The front wall of a glue dispenser's control box needs a wipeable face that also hides the display's fixings. The wall is painted steel, 226 wide, from 15 to 103.3 above the bench. Its foot is bent to an outside radius of 3, so it is flat from 18 up. Positions are x from its centre, then height from the bench:

- display, its 41 × 25 glass in a frame 0.2 behind the wall's 43 × 27 opening, at (-58.5, 72); its four fixings lie flush in the wall, 26 to each side and 16 above and below
- four keys, 12 mm bushes, at height 30, x = -91.5, -70, -48.5 and -27
- three small switches, 6 mm bushes, at height 25, x = 0.5, 22 and 43.5
- gauge, 40 mm, at (22, 65)
- regulator, 24 mm, at (75.5, 43.5)
- adjuster, 12 mm, at (75.5, 78.5)

The wall's own holes are 0.3 over each bush. Glue and solvent wipes will reach it. Make 200 a year.

Wiping and hidden fixings both point to one continuous skin, so this is a clear self-adhesive polyester (PET) film, 0.5 mm thick. Solvent wipes are part of this job, and polyester bears wiping with ketones as well as alcohol. Polycarbonate bears alcohol wipes, but strong solvents and long contact with the glue can craze it. At 200 a year a cutting die does not pay, so a laser cuts it.

It is 224 wide and 83.8 high, with 1 mm corners. It stops 1 mm short of the wall's sides and top, where an edge flush with the steel would be picked loose, and starts 3.5 mm above the foot, at 18.5 above the bench. An edge 1 mm lower would lie over the bend and stand 0.04 mm off the steel, where wiping can lift it.

The round openings are 0.3 over their bushes, the same as in the wall, so the units pass through both if the film is laid within 0.3 of its place, and their flanges or nuts cover its cut edges. By eye that is doubtful: lay it over two 12.2 mm plugs, stood in the wall's holes for the leftmost key and the adjuster. The display gets no opening: an open window would leave it bare to glue and solvent, which can run through the 0.2 gap at its frame into the box. The film is printed on its back, which hides the fixings, and 43 × 27 over the display is left free of print and adhesive, which leaves its glass clear. The adhesive sheet gets that window before it goes on the film. There are no openings at the display's four fixings: the film runs over them.

CAD program (CadQuery, mm):

```python
"""Overlay of clear polyester (PET) film, drawn flat: x from the wall's centre, y the height from the bench, z out of the wall."""

import cadquery as cq

FOOT_H = 15
BEND = 3  # outside radius at the wall's foot
FILM = 0.5
FILM_LOW = FOOT_H + BEND + 0.5  # on the flat of the wall
WALL_W = 226
WALL_TOP = 103.3
KEYS, KEY_D = [(-91.5 + 21.5 * k, 30) for k in range(4)], 12
GAUGE_AT, GAUGE_D = (22, 65), 40
TOGGLES, TOGGLE_D = [(0.5, 25), (22, 25)], 6
PURGE_AT, PURGE_D = (43.5, 25), 6
REGULATOR_AT, REGULATOR_D = (75.5, 43.5), 24
EJECTOR_AT, EJECTOR_D = (75.5, 78.5), 12
PANEL_PLAY = 0.3  # a panel hole is this much over its unit


def panel_openings():
    """For the units that pass through wall and film, as (x, y)."""
    # None for the display: 43 x 27 about (-58.5, 72) is only left free of print and adhesive
    openings = cq.Workplane("XY")
    for places, d in ((KEYS, KEY_D), (TOGGLES, TOGGLE_D), ([PURGE_AT], PURGE_D), ([GAUGE_AT], GAUGE_D), ([REGULATOR_AT], REGULATOR_D), ([EJECTOR_AT], EJECTOR_D)):
        openings = openings.pushPoints(places).circle((d + PANEL_PLAY) / 2).extrude(FILM)
    return openings


overlay = (
    cq.Workplane("XY", origin=(0, FILM_LOW, 0))
    .box(WALL_W - 2, WALL_TOP - 1 - FILM_LOW, FILM, centered=(True, False, False))
    .edges("|Z")
    .fillet(1)
    .cut(panel_openings())
)

result = overlay
```
